Close the two sides of a wheeled training bench, and keep its aluminium frame square while it is pushed about. Both sides are alike, so we need 120 panels a year.

The opening between the profiles is 1,020 mm from front to back and 705 mm high. All four profiles have a slot facing the opening, 8.2 mm wide and 12.25 mm deep. Near each corner the head of a joint screw, 14 mm across, sits in the upright profile's slot, its centre 20 mm above or below the opening.

Measured from the opening's lower front corner, a metal bracket fills 40 mm along the bottom and 40 mm up the front. It is 36 mm wide, so it straddles the slot. Its free side slopes straight from one end to the other, and each end is 5 mm thick.

The panel is lowered in from above, before the top profile goes on. Expect knees, shoes and a damp cloth; no shelf hangs on it.

The slots can hold the panel on all four edges, so it needs no screws, and a panel caught all round stops the frame from leaning. Painted MDF, 8 mm thick, fits the 8.2 mm slot with 0.2 mm of play. Boards vary by as much, so they are gauged before cutting and may measure 8.1 mm at most over the paint.

It measures 1,044 × 729 mm, which puts 12 mm of edge into each slot and leaves 0.25 mm at the bottom for sawing errors in the profiles.

Each corner is notched by 13 × 13 mm, as a full corner would come within 1 mm of the screw head. At the lower front the notch grows to 53 × 53 mm, with its inner corner filled by a triangle of 35 × 35 mm: that leaves 1 mm at the bracket's ends and 1.4 mm along its slope. A plain notch of 52 × 52 mm would leave no gap at the bracket's ends for errors, and a triangle of 35 × 35 mm open above its slope. The filled corner covers the bracket's two screws, so they are tightened before the panel goes in. The panel has no front or back, so the same piece fits either side.

It is a flat outline without holes, so it is cut by laser straight from the board. The cut edges disappear into the slots, except round the bracket, where water from the damp cloth can run into the gap of 1 to 1.4 mm. There they are sealed and painted after cutting.

CAD program (CadQuery, mm):

```python
"""Side panel: x runs to the back, y up; the opening's lower front corner is at x = 40, y = 130."""

import cadquery as cq

PROFILE = 40
LEG_Y = (20, 1080)
LOW_RAIL_Z = 110
WORKTOP_Z, WORKTOP = 900, (1560, 1150, 25)
FRAME_TOP = WORKTOP_Z - WORKTOP[2]
PANEL = 8
PANEL_IN = 12
SIDE_Y = LEG_Y[0] + PROFILE / 2
SIDE_LENGTH = LEG_Y[1] - LEG_Y[0] - PROFILE
GUSSET = 40
GUSSET_END = 5  # the bracket's thickness at both ends of its slope


def infill(u0, u1, v0, v1, notch, fill):
    """A panel for that opening: it reaches into the slots, with its corners notched, further where a bracket sits; a triangle with legs of fill stays in such a notch."""
    n = notch + 1
    m = n - fill
    return (
        cq.Workplane("XY")
        .polyline([
            (u0 - PANEL_IN, v0 + n), (u0 + m, v0 + n), (u0 + n, v0 + m), (u0 + n, v0 - PANEL_IN),
            (u1 - 1, v0 - PANEL_IN), (u1 - 1, v0 + 1), (u1 + PANEL_IN, v0 + 1),
            (u1 + PANEL_IN, v1 - 1), (u1 - 1, v1 - 1), (u1 - 1, v1 + PANEL_IN),
            (u0 + 1, v1 + PANEL_IN), (u0 + 1, v1 - 1), (u0 - PANEL_IN, v1 - 1),
        ])
        .close()
        .extrude(PANEL)
    )


OPENING_Z = LOW_RAIL_Z + PROFILE / 2, FRAME_TOP - PROFILE

result = infill(SIDE_Y, SIDE_Y + SIDE_LENGTH, *OPENING_Z, GUSSET, GUSSET - GUSSET_END)
```
